- Shield a closed, fan-cooled hoist motor from knocks, let its cooling air through, and carry one side of the chain bag.
- Datum: the mounting face and the motor's axis; y rearward, z up.
- Fixing: M5 screws at (±74, −74.5) and (±74, 71.5).
- Motor: 120 over its fins up to 124.5 from the face; then a 106 mm fan that draws air from the far end; shaft end at 165.
- Bag plate: two M5 screws at (0, −78) and (60, −78), seated 52.5 from the face; 30 N.
- A hanger above, out to y ±44, reaches down to z 70 at y ±24 and to 77 in the middle.
- Rating label: 142 x 51, on the front side.
- Depth at most 200. Outdoors.
- 5,000 a year, and as many closed covers for the hoist's opposite end, where the bag's screws lie mirrored.

Two covers with the same job outside can share one form, which doubles the output of the tooling. I die-cast them in A380 and put the air openings on this cover's own core. Three screw bosses underneath, at y −60, 0 and 60, let the form serve either end; each cover uses two.

The box is 171 mm deep with 2.6 mm walls, and leaves 3.3 mm behind the shaft. It tapers by 1.25 degrees for the die. Where the fins end, the floor is still nearly 2 mm clear of them, and that sets the height of 134 mm.

Air enters by 48 slots of 5 x 7 mm in the end, opposite the fan, and leaves by eight in the floor near the flange, so it passes along the fins and rain can't fall into the outlets. The floor slots taper by 3 degrees a side, so the die's halves shut on each other there. The 2.5 mm flange is cut back under the hanger and braced beside its screws. Powder coating protects the outside.

The model, in CadQuery:

```python
"""Motor cover. The gear cover's form, open for the cooling air.

The mounting face is z = 0, and z runs outward along the motor's axis. Here x points to the hoist's front
and y up, so a place (y, z) on the hoist is (-x, y) in this program.
"""

import math
import cadquery as cq

BLEND = 1.2
BODY_Y = 84
BODY_TOP = 84
BODY_BOTTOM = -85
BODY_R = 8
LUG_Y = 45
COVER_SCREWS = [(y, z) for y in (-74, 74) for z in (-74.5, 71.5)]
COVER_L, COVER_Y, COVER_Z, COVER_DRAFT = 171, 73.5, 67, 1.25
COVER_WALL, FLANGE, FLANGE_ROOT, FLANGE_RIM = 2.6, 2.5, 1, 1.8
COVER_CHAMFER, END_CHAMFER, COVER_R = 14, 10, 3.5
RIDGE_FOOT, RIDGE_TOP, RIDGE_H, RIDGE_L, RIDGE_R = 16.5, 10, 4.5, 153, 2
KEEL_Z, KEEL_L, KEEL_R, KEEL_ROOT, KEEL_RISE = -76, 29, 1.5, 1.3, 3.5  # next to the flange the lower corners run down to the outer bosses
GUSSET_TOE, GUSSET_H, GUSSET_T, GUSSET_ROOT = (79, 66), 9, 1.8, 0.7
BOSS_Y, BOSS_Z, BOSS_D, BOSS_L, BOSS_RIB, BOSS_DRAFT = (-60, 0, 60), -78, 10.5, 52.5, 3, 0.65
BAG_BOSSES, BOSS_CORE, BOSS_THREAD = [(y, BOSS_Z) for y in BOSS_Y], 7.5, 13
END_PANEL = (90, 76, 8, 0.7)  # width, height, corner, depth
VENT, VENT_PITCH, VENTS = (5, 7), (10.5, 10), (8, 6)
OUTLET, OUTLET_DRAFT, OUTLETS_Y = (7, 28), 3, (14, 24, 34, 44)  # width at the flange and length; the die's halves shut on each other at this draft
CLEARANCE = {2.5: 2.9, 4: 4.5, 5: 5.5, 6: 6.6, 8: 8.4}


def slope(degrees):
    return math.tan(math.radians(degrees))


def between(*levels):
    """Joins outlines at their heights, (wire, z), by straight walls."""
    wires = [outline.moved(cq.Location((0, 0, z))) for outline, z in levels]
    return cq.Workplane(obj=cq.Solid.makeLoft(wires, True))


def drafted(section, height, angle):
    """Extrudes an outline, with draft, from the height at which it is widest."""
    return between((section(0), 0), (section(height * slope(angle)), height))


def joined(parts, radius):
    """A union of parts, rounded where their surfaces meet."""
    whole = parts[0]
    for part in parts[1:]:
        whole = whole.union(part)
    old = cq.Compound.makeCompound([edge for part in parts for edge in part.edges().vals()])

    def is_joint(edge):
        middle = edge.positionAt(0.5)
        return middle.z > 1 and cq.Vertex.makeVertex(*middle.toTuple()).distance(old) > 0.001

    return whole.edges().filter(is_joint).fillet(radius)


def blend(part, radius):
    """Rounds the roots of the walls, ribs and bosses that stand on the lowest floor."""
    floor = part.faces("+Z").faces("<Z").val()
    roots = [edge for wire in floor.innerWires() for edge in wire.Edges()]
    return part.newObject(roots).fillet(radius)


def cored(places, d, mouth, end, draft):
    """Cast holes, d across at the mouth."""
    length = abs(end - mouth)
    pin = cq.Solid.makeCone(d / 2, d / 2 - length * slope(draft), length, cq.Vector(0, 0, mouth), cq.Vector(0, 0, end - mouth))
    return cq.Workplane().pushPoints(places).eachpoint(lambda at: pin.moved(at))


def octagon(width, height, corner):
    x, y = width / 2, height / 2
    return cq.Wire.makePolygon(
        [
            (x, corner - y, 0),
            (x, y - corner, 0),
            (x - corner, y, 0),
            (corner - x, y, 0),
            (-x, y - corner, 0),
            (-x, corner - y, 0),
            (corner - x, -y, 0),
            (x - corner, -y, 0),
        ],
        close=True,
    )


def cover_section(z, inset):
    """The covers' outline at z from the flange's face, inset all round."""
    shrink = inset + z * slope(COVER_DRAFT)
    return octagon(2 * (COVER_Y - shrink), 2 * (COVER_Z - shrink), COVER_CHAMFER - inset * (2 - math.sqrt(2)))


def flange_section(inset):
    """Half of the flange's outline. It runs round circles, (x, y, radius); in hollow corners their radius is negative."""
    rim, sole, notch = BOSS_D / 2 + FLANGE_RIM, BODY_BOTTOM + 2, COVER_Z + 2
    reach = math.sqrt((rim + BLEND) ** 2 - (BOSS_Z - sole + BLEND) ** 2)
    leg = math.tan(math.atan2(BODY_TOP - notch, 10.5) / 2)
    flank = math.tan(math.atan2(RIDGE_H, RIDGE_FOOT - RIDGE_TOP) / 2)
    run = (RIDGE_FOOT - RIDGE_TOP) / RIDGE_H
    foot, top, base = RIDGE_FOOT + FLANGE_RIM / 3, RIDGE_TOP + FLANGE_RIM / 3, COVER_Z + FLANGE_RIM
    circles = [
        (0, BOSS_Z, rim),
        (reach, sole - BLEND, -BLEND),
        (BOSS_Y[-1] - reach, sole - BLEND, -BLEND),
        (BOSS_Y[-1], BOSS_Z, rim),
        (BOSS_Y[-1] + reach, sole - BLEND, -BLEND),
        (BODY_Y - 15 - BLEND * slope(22.5), sole - BLEND, -BLEND),
        (BODY_Y - 13.75 + BLEND * slope(22.5), BODY_BOTTOM + 0.75 + BLEND, BLEND),
        (BODY_Y - 1 - 2, BODY_BOTTOM + 0.75 + 2, 2),
        (BODY_Y - 1 - BODY_R, BODY_TOP - 0.75 - BODY_R, BODY_R),
        # clears the hanger's legs
        (LUG_Y + 1.5 - 0.75 * 10.5 / (BODY_TOP - notch) + 2 * leg, BODY_TOP - 0.75 - 2, 2),
        (LUG_Y - 9 - 2 * leg, notch + 2, -2),
        # the sealing face runs round the ridge
        (foot - (notch - base) * run + BLEND * flank, notch + BLEND, -BLEND),
        (top - BLEND * flank, base + RIDGE_H - BLEND, BLEND),
        (0, base + RIDGE_H - BLEND, BLEND),
    ]
    outline = cq.Workplane().moveTo(0, BOSS_Z - rim + inset)
    for (x1, y1, r1), (x2, y2, r2) in zip(circles, circles[1:]):
        r1, r2, gap = r1 - inset, r2 - inset, math.hypot(x2 - x1, y2 - y1)
        normal = math.atan2(y2 - y1, x2 - x1) - math.acos(round((r1 - r2) / gap, 12))
        outline = outline.radiusArc((x1 + r1 * math.cos(normal), y1 + r1 * math.sin(normal)), -r1)
        if abs(r1 - r2) < gap - 0.001:  # other circles touch
            outline = outline.lineTo(x2 + r2 * math.cos(normal), y2 + r2 * math.sin(normal))
    return outline.close().val()


def cover_box(wall):
    """A cover's chamfered box or, less its wall, the room in it."""
    start, bevel, shoulder = -1 if wall else 0, wall * slope(22.5), COVER_L - END_CHAMFER
    box = between(
        (cover_section(start, wall), start),
        (cover_section(shoulder, wall), shoulder - bevel),
        (cover_section(shoulder, END_CHAMFER + bevel), COVER_L - wall),
    )
    return box.edges().filter(lambda e: e.Center().z > 1).fillet(BLEND if wall else COVER_R)


def cover_ridge(wall):
    start, bevel, lean, run = -1 if wall else 0, wall * slope(22.5), slope(COVER_DRAFT), (RIDGE_FOOT - RIDGE_TOP) / RIDGE_H
    levels = [(-1, RIDGE_FOOT + run, RIDGE_L + run), (RIDGE_H, RIDGE_TOP, RIDGE_L - RIDGE_FOOT + RIDGE_TOP)]
    outlines = [
        cq.Wire.makePolygon(
            [
                (side * (half - bevel), COVER_Z - wall + up - z * lean, z)
                for side, z in ((-1, start), (1, start), (1, end - bevel), (-1, end - bevel))
            ],
            close=True,
        )
        for up, half, end in levels
    ]
    return (
        cq.Workplane(obj=cq.Solid.makeLoft(outlines, True))
        .edges()
        .filter(lambda e: e.Center().z > 1 and e.Center().y + e.Center().z * lean > COVER_Z - wall)
        .fillet(BLEND if wall else RIDGE_R)
    )


def cover_keel(wall):
    """A vee above an outer boss, whose end rises at 45 degrees."""
    start, top, half = -1 if wall else 0, COVER_CHAMFER - COVER_Z, COVER_Y - BOSS_Y[-1] - 0.8
    x, wide = BOSS_Y[-1], half - wall * 2 * slope(30)
    vee = cq.Wire.makePolygon([(x, KEEL_Z + 2 * wall, start), (x + wide, top, start), (x - wide, top, start)], close=True)
    beyond = (
        cq.Workplane(cq.Plane((0, KEEL_Z, KEEL_L), (1, 0, 0), (0, -1, 1)))
        .workplane(offset=-wall)
        .rect(200, 200)
        .extrude(100)
    )
    keel = (
        cq.Workplane(obj=cq.Solid.extrudeLinear(vee, [], cq.Vector(0, 2 * KEEL_L * slope(KEEL_RISE), 2 * KEEL_L)))
        .cut(beyond)
        .edges()
        .filter(lambda e: e.Center().z > 1 and e.Center().y < top - 1)
        .fillet(BLEND if wall else KEEL_R)
    )
    if not wall:
        keel = keel.cut(cq.Workplane("XZ", origin=(0, top, 0)).rect(200, 200).extrude(-100))
    return keel


def cover_room():
    keel = cover_keel(COVER_WALL)
    return cover_box(COVER_WALL).union(cover_ridge(COVER_WALL)).union(keel).union(keel.mirror("YZ"))


def boss_section(inset):
    wide = BOSS_L * slope(BOSS_DRAFT) - inset
    root = COVER_CHAMFER / 2 - COVER_Z - BOSS_Z - inset
    r, rib, hollow = BOSS_D / 2 + wide, BOSS_RIB / 2 + wide, BLEND + inset
    x = rib + hollow
    y = math.sqrt((r + hollow) ** 2 - x**2)
    touch = r / (r + hollow)
    return (
        cq.Workplane()
        .moveTo(rib, root)
        .lineTo(rib, y)
        .radiusArc((x * touch, y * touch), -hollow)
        .threePointArc((0, -r), (-x * touch, y * touch))
        .radiusArc((-rib, y), -hollow)
        .lineTo(-rib, root)
        .close()
        .val()
    )


def bag_boss():
    """A tube on a rib, under the cover's box."""
    return drafted(boss_section, BOSS_L, BOSS_DRAFT).edges(">Z").edges("not >Y").fillet(0.8)


def cover_gusset():
    """Stiffens a corner of the flange, beside its screw."""
    root, toe = cq.Vector(COVER_Y - 3, COVER_Z - COVER_CHAMFER, FLANGE), cq.Vector(*GUSSET_TOE, FLANGE)
    run = toe - root
    plane = cq.Plane((root + toe) * 0.5, run, run.cross(cq.Vector(0, 0, 1)))
    foot = (
        cq.Workplane(plane)
        .center(0, -FLANGE / 2)
        .box(run.Length + GUSSET_T, FLANGE / 2, 2 * GUSSET_T, centered=(True, False, True))
    )
    gusset = (
        cq.Workplane(plane)
        .wedge(run.Length, GUSSET_H, GUSSET_T, 0, 0.25, 0.5, GUSSET_T - 0.25, centered=(True, False, True))
        .union(foot)
    )
    return blend(gusset, GUSSET_ROOT)


def cover_casting():
    boss = bag_boss()
    outer_boss = joined([cover_keel(0), boss.translate((*BAG_BOSSES[-1], 0))], KEEL_ROOT)
    cover = joined([cover_box(0), cover_ridge(0)], RIDGE_R)
    cover = joined([cover, outer_boss, outer_boss.mirror("YZ"), boss.translate((0, BOSS_Z, 0))], BLEND)
    half_flange = drafted(flange_section, FLANGE, 0.6)
    cover = blend(cover.union(half_flange.union(half_flange.mirror("YZ"))), FLANGE_ROOT)
    gusset = cover_gusset()
    for brace in (gusset, gusset.mirror("YZ")):
        cover = cover.union(brace).union(brace.rotate((0, 0, 0), (0, 0, 1), 180))
    width, height, corner, depth = END_PANEL
    panel = between((octagon(width - 1, height - 1, corner), COVER_L - depth), (octagon(width, height, corner), COVER_L))
    return (
        cover.cut(cover_room())
        .cut(panel)
        .cut(cored(COVER_SCREWS, CLEARANCE[5] + 0.5, FLANGE, 0, 5))
        .cut(cored(BAG_BOSSES, BOSS_CORE, 0, BOSS_L - BOSS_THREAD, 1.5))
    )


def make_gear_cover():
    threads = (
        cq.Workplane("XY", origin=(0, 0, BOSS_L - BOSS_THREAD))
        .pushPoints(BAG_BOSSES)
        .circle(5 / 2)
        .extrude(BOSS_THREAD)
    )  # M5
    return cover_casting().cut(threads)


def air_ways():
    """Inlets in the motor cover's end, and outlets in its floor"""
    vent = cq.Sketch().rect(VENT[0] + 0.4, VENT[1] + 0.4).vertices().fillet(1.7)
    inlet = (
        cq.Workplane("XY", origin=(0, 0, COVER_L - COVER_WALL - 0.5))
        .placeSketch(vent)
        .extrude(COVER_WALL + 0.5, taper=5)
        .val()
    )
    outlet = (
        cq.Workplane()
        .rect(OUTLET[0], 9)
        .extrude(OUTLET[1], taper=OUTLET_DRAFT)
        .edges(">Z and |Y")
        .fillet(1.5)
        .val()
    )
    inlets = cq.Workplane().rarray(*VENT_PITCH, *VENTS).eachpoint(lambda at: inlet.moved(at))
    outlets = (
        cq.Workplane()
        .pushPoints([(side * y, 2 - COVER_Z) for side in (-1, 1) for y in OUTLETS_Y])
        .eachpoint(lambda at: outlet.moved(at))
    )
    return inlets, outlets


inlets, outlets = air_ways()
result = make_gear_cover().cut(inlets).cut(outlets)
```
